A micro servo moves one axis of a camera mount through a push rod. Its own plastic horn is too small to reach the rod, so it needs a lever.

- Datum: the servo shaft.
- The horn is round, 15.5 mm across, with a 6 mm hub standing 1 mm proud and four M2 clearance holes on an 11.5 mm circle.
- The rod's ball sits 20.5 mm from the shaft, on an M2 screw, with its centre 3.3 mm off the lever's face.
- Servo torque is up to 0.2 N·m; force along the rod is up to 23 N.
- A floor lies 11 mm from the shaft, with an opening for the lever only. Anything round the hub must stay within 10 mm of the shaft.
- The lever must not add play. Make 1,000 a year.

The lever is a disc that matches the horn, 15.5 mm across, with a straight arm 5 mm wide. The disc stays 7.75 mm from the shaft, so only the arm enters the floor opening.

It is milled from 6061, 2.5 mm thick. That gives the ball's M2 screw six threads without a nut behind it, and leaves 1.5 mm of metal on each side of the thread.

Across the arm, the torque gives 0.2 / 0.0205 = 9.8 N. Where the arm leaves the disc that makes about 12 MPa. The ball's offset adds about 20 MPa of bending the other way, still far below yield. Fillets of 4 mm blend the arm into the disc.

A 6.1 mm bore with a 0.3 mm chamfer centres the lever on the horn's hub. Two bolts, set square to the arm so that they stay out of its root, clamp it to the horn without play.

CAD program (OpenSCAD, mm):

```openscad
// Roll arm.

$fn = 96;

M2 = 2;
THREAD_MOUTH = 0.15;
M2_CLEAR = 2.2;
LEAD_IN = 0.3;
CORNER_R = 1;
HORN_D = 15.5;
HORN_HUB_D = 6;
HORN_BOLTS = 11.5;
HORN_BOLT_TURNS = [90, 0];  // degrees from the arm's centreline; this lever uses the first
PILOT_BORE = HORN_HUB_D + 0.1;
ARM_L = 20.5;
ARM_W = 5;
ARM_T = 2.5;
ARM_TIP = 2.5;
ARM_BLEND = 4;

eps = 0.01;

// A through hole down from z = 0, with a 90 degree countersink of the given depth.
module countersunk_hole(d, sink, depth) {
    translate([0, 0, -depth - eps])
        cylinder(h = depth + 2 * eps, d = d);
    translate([0, 0, -sink])
        cylinder(h = sink + eps, r1 = d / 2, r2 = d / 2 + sink + eps);
}

// A thread with its lead-in.
module tapped_hole(d, depth) {
    countersunk_hole(d, THREAD_MOUTH, depth);
}

// Pilot bore and bolt holes for a round horn on the top face.
module horn_face(thickness, turn) {
    translate([0, 0, thickness])
        countersunk_hole(PILOT_BORE, LEAD_IN, thickness);
    for (a = [0, 180])
        rotate([0, 0, turn + a])
            translate([HORN_BOLTS / 2, 0, -eps])
                cylinder(h = thickness + 2 * eps, d = M2_CLEAR);
}

module arm_profile() {
    // Blend the inner corners where the arm meets the horn disc.
    offset(r = -ARM_BLEND) offset(delta = ARM_BLEND)
        union() {
            circle(d = HORN_D);
            offset(r = CORNER_R) offset(delta = -CORNER_R)
                translate([0, -ARM_W / 2])
                    square([ARM_L + ARM_TIP, ARM_W]);
        }
}

difference() {
    linear_extrude(height = ARM_T)
        arm_profile();
    horn_face(ARM_T, HORN_BOLT_TURNS[0]);
    translate([ARM_L, 0, ARM_T])
        tapped_hole(M2, ARM_T);
}
```
